Under a mains power board, the solder ends come within 2.4 mm of an earthed steel floor. Something must insulate the floor under all of them.

Datum: the case's rear face (x) and centre line (y), in mm.
- Floor: flat from x 2, where a rear lip's bend ends, to x 332.4, where an opening begins; flat between y ±48.8.
- Board: x 2 to 331, y ±48.
- Standoffs, 4.2 in diameter, rise from the floor at (9.5, 39.4), (9.5, −33.2), (22, 16), (150, 31), (162.8, −33), (267.5, −36.5), (321, −42) and (326.5, 43.5).
- Screw heads under the board come down to 1.2 above the floor.
- Air up to 70 °C; must not feed a fire.
- It is laid in before the board and must not shift. 10,000 a year.

A flat sheet is enough, so this is 0.5 mm flame-retardant polycarbonate film with an adhesive back, cut by a steel-rule die. At 0.5 mm it leaves 0.7 mm under the lowest screw heads.

The sheet is 329 × 96.6 mm and starts at x 3. It ends at x 332, 0.4 mm short of the opening. Its sides, at y ±48.3, reach past the board's edges yet stay 0.5 mm clear of the walls' bends, so it lies flat. At the rear it keeps 1 mm from the lip's bend.

Eight holes of 5 mm pass the standoffs with 0.4 mm all round, enough to lay the film by hand without leaving much floor bare. The corners are rounded to 2 mm.

The part in CadQuery (millimetres):

```python
"""Floor liner."""

import cadquery as cq

WIDTH = 101.6
T, BEND_R = 1, 1                            # galvanised sheet
WALL = WIDTH / 2 - T                        # inside face of a side wall
LINER_T = 0.5
BOARD_REAR = 2
TONGUE = (331, 38)
PLUG_Y = WIDTH / 2 - 47.73
GUIDE_Y = 36.3
PLUG_SCREWS = [(9.5, PLUG_Y + s * GUIDE_Y) for s in (-1, 1)]
EARTH_SCREWS = [(22, 16), (150, 31)]        # earth the case
BOARD_SCREWS = [(162.8, -33), (267.5, -36.5), (321, -42), (326.5, 43.5)]
STANDOFFS = PLUG_SCREWS + EARTH_SCREWS + BOARD_SCREWS
holes = STANDOFFS
d = 5
half = WALL - BEND_R - 0.5
length = TONGUE[0] - BOARD_REAR

liner = (
    cq.Workplane("XY", origin=(BOARD_REAR + 1, 0, 0))
    .box(length, 2 * half, LINER_T, centered=(False, True, False))
    .edges("|Z")
    .fillet(2)
    .faces(">Z")
    .workplane(origin=(0, 0, 0))
    .pushPoints(holes)
    .hole(d)
)

result = liner
```
